- Sits on the front of a control panel under a snap-on clear cover. It backs a switch's printed dial and takes the panel screws. Heights are from the panel's front.
- Four M4 x 8 screws on a 36 mm square, heads 8 mm across and 3.1 high. They must fill 3.2 mm of thread behind a panel up to 2.5 mm thick.
- Dial sheet: 46.6 mm square, 0.25 thick; its front lies at 6.1 mm.
- Cover: 47.3 mm square inside at the panel, 47.2 at the catches. Centred in its top and bottom sides are windows 4 mm wide, from 4.2 to 5.5 mm high, for catches on this part.
- A turning neck, 10 mm across, comes down the centre to 4.0 mm.
- The cover comes off whenever the dial is changed.
- 100,000 a year.

The base must be flat for the dial and springy at two places. ABS does both, and the part is moulded without slides by parting it at the catches' holding faces.

It is 47 mm square and 5.85 mm high, which puts the sheet's front at 6.1. Its face is 1.5 mm thick, cored from behind between ribs of about 1.1 mm.

- Four wells, 8.6 mm wide, have 2 mm floors. The screw still reaches 8 - 2 - 2.5 = 3.5 mm behind the thickest panel, and its head ends at 5.1 mm, below the sheet.
- Each barb stands out 0.55 mm and overlaps the cover by about 0.45 mm. Behind it a 1.2 mm slot frees 24 mm of rim as a beam. Strain while snapping is 12 x 0.45 x 1.1 / 24² = 1%, mild enough for repeated use.
- The barbs hold at 4.45 mm, 0.25 above the window's edge, so they always drop in.
- An 11.5 mm hole clears the neck.

The part in CadQuery (millimetres):

```python
"""Legend base. Sits on the panel's front at z = 0, and takes the panel screws in four wells."""

from math import radians, sqrt, tan
import cadquery as cq

DRAFT = 0.7
PLAY = 0.2
ROUND = 0.4  # moulded corners
COVER_H = 7.5
COVER_WALL = 1.4
WINDOW_Z = -3.3
NECK_HOLE = 11.5
LEGEND_T = 0.25
BASE_W, BASE_CORNER, BASE_H = 47, 2.3, COVER_H - COVER_WALL - LEGEND_T
BARB_W, BARB_OUT, BARB_FREE = 3.6, 0.55, 0.25
BARB_Z = COVER_H + WINDOW_Z + BARB_FREE
BASE_FACE, BASE_RIM, WELL_D, WELL_FLOOR = 1.5, 1.1, 8.6, 2
BEAM_L, BEAM_GAP = 24, 1.2  # the rim that carries a barb springs in over this length
FIX_PITCH = 36
FIX_HOLE = 4.5


def pin(d, z, height, angle=DRAFT):
    """A drafted round that is d across at z."""
    return cq.Solid.makeCone(
        d / 2,
        d / 2 - abs(height) * tan(radians(angle)),
        abs(height),
        cq.Vector(0, 0, z),
        cq.Vector(0, 0, 1 if height > 0 else -1),
    )


outline = cq.Sketch().rect(BASE_W, BASE_W).vertices().fillet(BASE_CORNER).reset()

well_wall = (
    cq.Sketch()
    .rect(2 * (WELL_D + BASE_RIM), 2 * (WELL_D + BASE_RIM))
    .vertices()
    .fillet(WELL_D / 2 + BASE_RIM)
    .reset()
)
pockets = (
    cq.Sketch()
    .rect(BASE_W - 2 * BASE_RIM, BASE_W - 2 * BASE_RIM)
    .rarray(FIX_PITCH + WELL_D, FIX_PITCH + WELL_D, 2, 2)
    .face(well_wall, mode="s")
    .reset()
    .circle(NECK_HOLE / 2 + BASE_RIM, mode="s")
    .rect(FIX_PITCH * sqrt(2), BASE_RIM, angle=45, mode="s")
    .rect(FIX_PITCH * sqrt(2), BASE_RIM, angle=-45, mode="s")
    .clean()
    .vertices()
    # the well walls run smoothly into their straights level with the screws
    .filter(lambda v: abs(max(abs(v.X), abs(v.Y)) - FIX_PITCH / 2) > 0.01)
    .fillet(ROUND)
    .reset()
)

middle = cq.Workplane("XY", origin=(0, 0, BARB_Z))
base = (
    middle.placeSketch(outline)
    .extrude(BASE_H - BARB_Z, taper=DRAFT)
    .union(middle.workplane(invert=True).placeSketch(outline).extrude(BARB_Z, taper=DRAFT))
)
base = base.cut(cq.Workplane("XY").placeSketch(pockets).extrude(BASE_H - BASE_FACE, taper=DRAFT))
base = base.cut(cq.Workplane(obj=pin(NECK_HOLE, 0, BASE_H)))

fixings = cq.Workplane("XY").rarray(FIX_PITCH, FIX_PITCH, 2, 2)
well = pin(WELL_D, BASE_H, WELL_FLOOR - BASE_H)
base = base.cut(fixings.circle(FIX_HOLE / 2).extrude(BASE_H))
base = base.cut(fixings.eachpoint(lambda loc: well.moved(loc)))

beam_y = (BASE_W - 2 * BASE_RIM - BEAM_GAP - PLAY) / 2
base = base.cut(
    cq.Workplane("XY")
    .pushPoints([(0, -beam_y), (0, beam_y)])
    .rect(BEAM_L, BEAM_GAP)
    .extrude(BASE_H)
)

# barbs with a lead-in of 32 degrees
root, point = BASE_W / 2 - PLAY, BASE_W / 2 + BARB_OUT
barb = (
    cq.Workplane("YZ")
    .polyline([(root, BARB_Z), (point, BARB_Z), (point, BARB_Z + PLAY), (root, BASE_H)])
    .close()
    .extrude(BARB_W / 2, both=True)
)
result = base.union(barb).union(barb.mirror("XZ"))
```
